- Lower frame of a portable marking machine. It joins the two legs and leaves the work open to the marking pin.
- Datum: middle of its underside, x right, y back, z up. The work lies 2 mm below.
- The head's two side plates stand against its outer faces, 232 mm apart.
- On each side, M4 screws come in from outside at y = -16.5 and 8.5, z = 65 and 95. They clamp the side plate and a foot bracket against this part with 2.5 kN each, and nothing may stand behind them.
- The pin works over x = -52 to 82, y = -17 to 18.
- A raised pad of 150 x 45 mm, centred near x = 15, may come up 15 mm from the work.
- The moving nose comes down to z = 11.5.
- Dusty workshop, rough handling. 600 a year.

The legs must keep their distance while the middle stays open, so the part is a U, 232 wide, 70 deep and 100 high. It is laser-cut from 3 mm S235, bent twice and zinc plated, which needs no special tooling. Square uprights would measure 232 mm over their outer faces, the same as the space between the side plates, and the head would have no play to pass down over them. So each upright is bent 0.5° further inward: that gives about 0.9 mm a side at the top, and the M4 screws then pull the uprights out against the plates.

The window is 174 x 50, set 8 mm to the right because the pin's travel also lies to the right. It clears the 150 x 45 pad and leaves a 10 mm strip at front and back to join the legs. The floor's top is at z = 3, well under the nose.

The M4 threads are cut straight into the uprights, so no loose nuts are needed inside. Three millimetres give four turns; at 2.5 kN the thread sees roughly 80 MPa in shear. A spare row of threads sits at z = 25. Eight 3.4 mm holes beside the window take fixtures. The uprights' top corners are rounded to 1.5 mm.

CAD program (build123d, mm):

```python
"""Base."""

from build123d import *

SHEET, BEND_R, CORNER_R = 3, 3, 1.5
CLEAR = {3: 3.4, 4: 4.5, 8: 8.5}
BASE_W, BASE_D, BASE_H, BASE_Z = 232, 70, 100, 2
UPRIGHT_LEAN = 0.87  # inward at the top, 0.5 degrees as bent, so that the head passes over; the leg screws spring the uprights out
WINDOW_X, WINDOW_W, WINDOW_D, WINDOW_R = 8, 174, 50, 3
FIXTURE_XS, FIXTURE_Y = (-100, -84, WINDOW_X, 100), 30.5
LEG_Y, LEG_PITCH, LEG_ROWS, SPARE_ROW = -4, 25, (67, 97), 27
LEG_YS = (LEG_Y - LEG_PITCH / 2, LEG_Y + LEG_PITCH / 2)


def bent_section(plane, points, thickness, radius):
    """The section of a bent sheet; the metal lies to the left of the points."""
    line = [Vector(*p) for p in points]
    ways = [(b - a).normalized() for a, b in zip(line, line[1:])]
    lefts = [Vector(-w.Y, w.X) for w in ways]
    inner = [p + (a + b) * (thickness / (1 + a.dot(b))) for p, a, b in zip(line, [lefts[0], *lefts], [*lefts, lefts[-1]])]
    with BuildSketch(plane) as sketch:
        Polygon(*[(p.X, p.Y) for p in line + inner[::-1]], align=None)
        for p, q in zip(line[1:-1], inner[1:-1]):
            fillet(sketch.vertices().sort_by_distance(q)[0], radius)
            fillet(sketch.vertices().sort_by_distance(p)[0], radius + thickness)
    return sketch.sketch


half = BASE_W / 2
with BuildPart() as base:
    extrude(bent_section(Plane.XZ, [(UPRIGHT_LEAN - half, BASE_H), (-half, 0), (half, 0), (half - UPRIGHT_LEAN, BASE_H)], SHEET, BEND_R), BASE_D / 2, both=True)
    fillet(base.edges().sort_by(SortBy.LENGTH)[:4], CORNER_R)  # the uprights' top corners; only these edges are as short as the sheet is thick
    with BuildSketch():
        with Locations((WINDOW_X, 0)):
            RectangleRounded(WINDOW_W, WINDOW_D, WINDOW_R)
        with Locations(*[(x, side * FIXTURE_Y) for x in FIXTURE_XS for side in (-1, 1)]):
            Circle(CLEAR[3] / 2)
    extrude(amount=SHEET, mode=Mode.SUBTRACT)
    with BuildSketch(Plane.YZ):  # M4
        with Locations(*[(y, z - BASE_Z) for y in LEG_YS for z in (SPARE_ROW, *LEG_ROWS)]):
            Circle(4 / 2)
    extrude(amount=half, both=True, mode=Mode.SUBTRACT)

result = base.part
```
